This part holds a turntable's main bearing and its motor's stator. Heights are from the top of the chassis floor, on the spindle axis.

- Floor: 3 thick, hole 34.1 at its narrowest; three M4 screws from below at radius 30 (60, 180, 300 degrees).
- Oil-filled bush, 12 × 18.04 × 30, from −4 to +26.
- Stator: bore 30, seated at +14; three M3 screws from above at radius 20.5 (0, 120, 240 degrees). Its magnet ring runs 0.7 away. Coils leave 76 across.
- Rotor hub: from +28 up.
- Thrust pad: 14.6 across, 2 thick, its underside at −18.
- Spindle groove: 8 across, centred at −8.5. An M3 × 8 side screw with a 0.5 nylon sealing washer must enter it without touching its floor.
- Cover: at −24.

Load 50 N down, 10 of it 151 off-axis, 0.6 N m of torque. Oil must stay in. 2,000 a year.

The 0.7 mm magnet gap decides the process. Bush seat and stator spigot must share one axis, so I turn both in one chucking, from aluminium 6061.

The bush presses into an 18 mm bore. The bore runs 1 mm above it as a well for fresh oil. Below, a 15 mm sump ends in a solid 3 mm floor. The side screw's hole also opens into the sump, so oil stays in only with the nylon washer under the screw's head, which seals on the spot-face; a plain steel one would let it seep out along the thread.

A 72 mm flange, 7 thick, takes the M4 threads and clears the coils. A 52 mm step carries the stator at +14, and a 29.95 mm spigot centres it. The 33.9 mm register drops into the floor.

The side screw seats on a spot-face 12.2 mm from the axis. With its washer the tip ends at 12.2 + 0.5 − 8 = 4.7 mm, which is 0.7 clear of the groove's floor. It has 4.7 mm of thread in the wall.

The model, in CadQuery:

```python
"""Bearing housing, drawn with the top of the chassis floor at z = 58. It stands above the oil-filled bush, as a well for the oil that is dropped through the rotor hub"""

from math import cos, radians, sin
import cadquery as cq

PITCH = {2: 0.4, 2.5: 0.45, 3: 0.5, 4: 0.7, 5: 0.8, 6: 1}


def polar(r, angle):
    return r * cos(radians(angle)), r * sin(radians(angle))


def tapped(mouth, size, depth):
    """Threads are drawn at their major diameter."""
    lead = PITCH[size]
    drill = mouth.circle((size - lead) / 2).extrude(depth + 3 * lead)
    return drill.union(mouth.circle(size / 2).extrude(depth))


WALL = 3
MOTOR_Z = 58
MOTOR_SCREWS = [polar(30, a) for a in (60, 180, 300)]
STATOR_SCREWS = [polar(20.5, a) for a in (0, 120, 240)]
SLEEVE_D = 18
SLEEVE_Z = (54, 84)
TAIL_D = 26
TAIL_Z = 37
SUMP_D = 15
SUMP_Z = 40
RETAINER_Z = 49.5
RETAINER_Y = -12.2
REGISTER_D = 34
STATOR_BORE = 30
STATOR_Z = 72
HOUSING_Z = 85


def disc(d, z0, z1):
    """A round boss or pocket, d across, from z0 up to z1."""
    return cq.Workplane("XY", origin=(0, 0, z0)).circle(d / 2).extrude(z1 - z0)


register, spigot = REGISTER_D - 0.1, STATOR_BORE - 0.05

housing = (
    disc(TAIL_D, TAIL_Z, MOTOR_Z - WALL).faces("<Z").chamfer(0.5)
    .union(disc(register, MOTOR_Z - WALL, MOTOR_Z).faces("<Z").chamfer(0.3))
    .union(disc(72, MOTOR_Z, MOTOR_Z + 7).faces("|Z").edges().chamfer(0.3))
    .union(disc(52, MOTOR_Z + 7, STATOR_Z).faces(">Z").chamfer(0.3))
    .union(disc(spigot, STATOR_Z, HOUSING_Z).faces(">Z").chamfer(0.5))
    .cut(disc(SLEEVE_D, SLEEVE_Z[0], HOUSING_Z))
    .cut(disc(SUMP_D, SUMP_Z, SLEEVE_Z[0]))
    .faces(">Z").edges(cq.selectors.RadiusNthSelector(0)).chamfer(0.3)
)

motor_mouths = cq.Workplane("XY", origin=(0, 0, MOTOR_Z)).pushPoints(MOTOR_SCREWS)
stator_mouths = cq.Workplane(cq.Plane((0, 0, STATOR_Z), (1, 0, 0), (0, 0, -1))).pushPoints(STATOR_SCREWS)
retainer_mouth = cq.Workplane("ZX", origin=(0, RETAINER_Y, RETAINER_Z))
retainer_seat = cq.Workplane("XZ", origin=(0, RETAINER_Y, RETAINER_Z)).circle(8 / 2).extrude(WALL)

result = (
    housing
    .cut(retainer_seat)
    .cut(tapped(motor_mouths, 4, 8.5))
    .cut(tapped(stator_mouths, 3, 7.5))
    .cut(tapped(retainer_mouth, 3, 6))
)
```
